- The tread of a humanoid robot's foot: it grips painted steel and smooth floors and quietens the step.
- Datum: straight below the ankle; y runs to the heel.
- It sits under a flat aluminium plate with round ends: radius 35 mm about y = -122 and 33 mm about y = 36. A window 36 mm wide runs through it from y = -100 to -44. Screw heads lie sunk in that face.
- Level with the plate's underside, a plastic shoe ends in a thin rim. Its outside measures about 82 mm across at the toe and 76 mm at the heel, and runs from y = -163 to 75. The tread mustn't stand out past it.
- The ankle's axis must end up 105 mm above the floor; the plate's underside is 101 mm below it.
- Load: 530 N on one foot, at times on the toe alone.
- 100 a year.

The heights leave 4 mm, so the sole is 4 mm rubber sheet. On the plate's face, less its window, 530 N presses with only 0.04 MPa, so the sheet hardly sinks and the ankle keeps its height. On the toe's round end alone, 1920 mm², it is 0.28 MPa: at a modulus of about 4 MPa the sheet sinks there by 0.3 mm at most.

A laser cuts the outline straight from the sheet. A cutting die or a mould would bring nothing at 100 a year, since the sole has no relief.

The outline has a radius of 40 mm at the toe and 37 mm at the heel, about the same centres as the plate. It so reaches 5 and 4 mm past the plate and closes the gap to the shoe's rim, but ends 1 to 2 mm inside the shoe's outer edge, so that a wall or a high step meets the shoe first. Its own edge lies bare below the rim, and past the plate it isn't bonded: a dragging toe or a ridge lower than 4 mm can still catch and peel it. So the edge is looked over before each show, and a sole that lifts is bonded afresh.

It is bonded to the plate and covers the screw heads. To reach those screws the sole has to be replaced.

The model, in build123d:

```python
"""Sole."""

import math
from build123d import *

SOLE = 4
TOE = -122
HEEL = 36


def outline(*circles):
    """Adds to the sketch the face that a taut line encloses, run anticlockwise round circles (u, v, r). No r is a corner, a negative r a hollow."""
    circles = [(Vector(c[0], c[1]), c[2] if len(c) > 2 else 0) for c in circles]
    runs = []
    for (a, ra), (b, rb) in zip(circles, circles[1:] + circles[:1]):
        normal = (b - a).normalized().rotate(Axis.Z, -math.degrees(math.acos((ra - rb) / (b - a).length)))
        runs.append((a + normal * ra, b + normal * rb))
    edges = []
    for (start, end), (following, _) in zip(runs, runs[1:] + runs[:1]):
        edges.append(Edge.make_line(start, end))
        if (following - end).length > 1e-6:
            edges.append(Edge.make_tangent_arc(end, end - start, following))
    add(Face(Wire(edges)))


with BuildPart() as sole:
    with BuildSketch():
        outline((0, TOE, 40), (0, HEEL, 37))
    extrude(amount=SOLE)

result = sole.part
```
